Inside each wing a 54 mm aluminium sleeve lies beside a flat plywood spar web, and the wing's bending has to pass from one to the other. The web's front face is parallel to the sleeve and 31.5 mm behind its axis. This part fills the space between them.

Two go in each wing, twelve a year in all. Along the sleeve, from the aircraft's centre line, one bay is free from 139 to 347 mm and the next from 353 to 521 mm. The load is up to 3.4 kN, vertical, along the web's face. The web is at least 70 mm high here.

The part works in shear between a round and a flat face, so I bond it to both, and bond area matters more than strength. It is printed in PA12: the hollow seat comes free, and twelve a year would never pay for a tool.

It is 150 mm long, which fits the shorter 168 mm bay, so one piece serves both. At 28 mm high the flat face has 4,200 mm² of bond, and 3.4 kN makes 0.8 MPa.

The seat has a radius of 27.1 mm, which leaves 0.1 mm for adhesive round the sleeve. The nylon is 4.4 mm thick behind the sleeve's nearest point and about 8 mm at the upper and lower edges. There it wraps the tube and stops it from rolling up or down the web. The section is constant, so the piece fits either way round and in both wings.

CAD program (OpenSCAD, mm):

```openscad
// Sleeve saddle.

$fn = 192;

SPAR_X = -45;
WEB = 9;
JOINER_X = -9;
SLEEVE_D = 54;
PACKER_LENGTH = 150;
PACKER_HEIGHT = 28;

module saddle() {
    rotate([90, 0, 0])
        linear_extrude(height = PACKER_LENGTH, center = true)
            difference() {
                translate([SPAR_X + WEB / 2 - JOINER_X, -PACKER_HEIGHT / 2])
                    square([12, PACKER_HEIGHT]);
                circle(r = SLEEVE_D / 2 + 0.1);
            }
}

saddle();
```
